Small fixing point for a shower chair's plastic seat, 80,000 a year (four per chair).

Each one is welded to a 19 mm steel tube, lying flat against its top or its underside. From the tube's axis, measured along that flat, the centre of a seat boss is 17 mm away. The boss has a flat end 9.6 mm across and takes a 4.8 mm screw with a 10 mm washer, driven from the other side. Welding and the seat's shrinkage scatter that centre by up to about 0.8 mm.

The sitter's weight goes elsewhere. What this part sees is the frame hanging from the seat when a carer lifts the chair by its back: 70 N with a jerk, along the screw. Wet service; fingers may touch it from below.

A flat piece of strip is enough: 70 N at 17 mm on a section 20 x 3 mm gives 1,190 / 30 = 40 MPa. It is galvanised DX51D, which welds to the tube and takes the same coat, and at 80,000 a year one die stroke should pierce and blank it.

The blank is 20 x 30 mm. It runs 4 mm past the tube's axis, so that the tube's line of contact lies on the strip and both sides of the lap can be welded. The other end reaches 26 mm, which leaves 5.7 mm of metal beyond the hole. The hole is 6.6 mm, giving the 4.8 mm screw 0.9 mm each way for the scatter, and the 10 mm washer still covers it. The corners have a 3 mm radius and the blanks are tumbled, for the sake of fingers and the coat.

The model, in FreeCAD:

```python
"""Seat tab."""

import FreeCAD as App
import Part
from FreeCAD import Vector

TAB_W, TAB_T, TAB_R = 20, 3, 3
TAB_LAP, TAB_REACH, TAB_HOLE_AT = 4, 26, 17  # from the tube's axis to the tab's two ends and to its hole
TAB_HOLE_D = 6.6  # takes up the scatter of welding and shrinkage
TAB_MIDDLE = (TAB_REACH - TAB_LAP) / 2 - TAB_HOLE_AT  # from the hole

length = TAB_LAP + TAB_REACH
tab = Part.makeBox(TAB_W, length, TAB_T, Vector(-TAB_W / 2, TAB_MIDDLE - length / 2, 0))
corners = [e for e in tab.Edges if e.BoundBox.ZLength > TAB_T / 2]
tab = tab.makeFillet(TAB_R, corners)
tab = tab.cut(Part.makeCylinder(TAB_HOLE_D / 2, TAB_T + 2, Vector(0, 0, -1)))

result = tab
Part.show(result)
```
